- This pinion drives the output gear of a steering servo and takes the highest tooth load in it.
- Mate: 42 teeth, module 0.4, 20°, profile shift -0.4, axis 10.2 mm away, its face from 0 to 5.2 mm above the pinion's lower end. Reduction 4.67.
- A driven wheel, 1.8 mm thick, sits at the pinion's upper end and turns with it. It overhangs the output gear, so it must start at 5.6 mm. Its hole will be made to suit.
- It turns on a fixed hardened pin of 1.5 mm.
- The housing leaves a round space of 5 mm diameter about the teeth.
- Torque: 0.55 N m at stall, in either direction, greased.
- 5,000 a year.

The reduction fixes 9 teeth. With so few, I shift them outward by 0.4 module for a thicker root, and take the addendum down to 0.9 module. The tips come to 4.64 mm and clear the housing by 0.18 mm.

At stall the teeth carry 0.55 / 0.0018, about 306 N. Over the 5.2 mm of shared face that is roughly 490 MPa at the root, so the piece is 16MnCr5, hobbed and then case-hardened.

Full teeth run for 5.6 mm, which lifts the driven wheel 0.4 mm clear of the output gear. Above that the same teeth continue for 1.8 mm, turned down to 4.01 mm, and press through the wheel. The step gives the wheel a shoulder to sit on. Hobbing straight through avoids a run-out groove. The 1.53 mm bore is chamfered at both ends and leaves 0.7 mm under the tooth roots.

CAD program (OpenSCAD, mm):

```openscad
// Long pinion.

$fn = 96;
eps = 0.01;

PIN_LEAD_IN = 0.1;

PRESSURE_ANGLE = 20;
SHIFT = 0.4;
TOPPED = 0.9;
BACKLASH = 0.012;
MODULE = 0.4;
TEETH = 9;
WHEEL_3_FACE = 1.8;
LONG_FACE = 5.6;
LONG_STUB_D = 4;
STUB_PRESS = 0.01;
HUB_BEVEL = 0.1;
PIN_BORE = 1.53;

pitch_r = MODULE * TEETH / 2;
base_r = pitch_r * cos(PRESSURE_ANGLE);
tip_r = pitch_r + MODULE * (TOPPED + SHIFT);
root_r = pitch_r - MODULE * (1.25 - SHIFT);

face = LONG_FACE;
stub_l = WHEEL_3_FACE;
top = face + stub_l;
r = (LONG_STUB_D + STUB_PRESS) / 2;

function polar(r, angle) = [r * cos(angle), r * sin(angle)];

// Half the angle, in degrees, that a tooth fills at radius r.
function half_tooth(r, thinned) =
    let (
        a = PRESSURE_ANGLE,
        b = acos(min(1, base_r / r)),
        thick = MODULE * (PI / 2 + 2 * SHIFT * tan(a)) - thinned
    )
    (thick / (2 * pitch_r) + tan(a) - tan(b)) * 180 / PI - a + b;

// A gear's outline, with its first tooth on +x: two involutes, a land and a round root, patterned.
module teeth(thinned = BACKLASH) {
    start = max(root_r + 0.25 * MODULE, base_r);
    pitch = 360 / TEETH;
    steps = 16;
    radii = [for (i = [0:steps]) start + (tip_r - start) * pow(i / steps, 1.5)];

    // The root arc is centred on the middle of the gap, at radius root_c.
    gap = pitch / 2 - half_tooth(start, thinned);
    root_c = (start * start - root_r * root_r) / (2 * (start * cos(gap) - root_r));
    sweep = atan2(start * sin(gap), root_c - start * cos(gap));
    root_steps = 24;

    polygon([
        for (k = [0:TEETH - 1]) each [
            for (i = [0:steps]) polar(radii[i], k * pitch - half_tooth(radii[i], thinned)),
            polar(tip_r, k * pitch),
            for (i = [steps:-1:0]) polar(radii[i], k * pitch + half_tooth(radii[i], thinned)),
            for (i = [1:root_steps - 1])
                let (mid = (k + 0.5) * pitch)
                polar(root_c, mid)
                    + polar(root_c - root_r, mid + 180 + sweep * (1 - 2 * i / root_steps))
        ]
    ]);
}

// Turns the teeth down to the stub, with a bevel at its end.
module stub_cutter() {
    rotate_extrude()
        polygon([
            [r, face],
            [tip_r + 1, face],
            [tip_r + 1, top + eps],
            [r - HUB_BEVEL - eps, top + eps],
            [r, top - HUB_BEVEL]
        ]);
}

// Through bore with a lead-in at each end.
module pin_bore() {
    bore_r = PIN_BORE / 2;
    rotate_extrude()
        polygon([
            [0, -eps],
            [bore_r + PIN_LEAD_IN + eps, -eps],
            [bore_r, PIN_LEAD_IN],
            [bore_r, top - PIN_LEAD_IN],
            [bore_r + PIN_LEAD_IN + eps, top + eps],
            [0, top + eps]
        ]);
}

difference() {
    linear_extrude(height = top) teeth();
    stub_cutter();
    pin_bore();
}
```
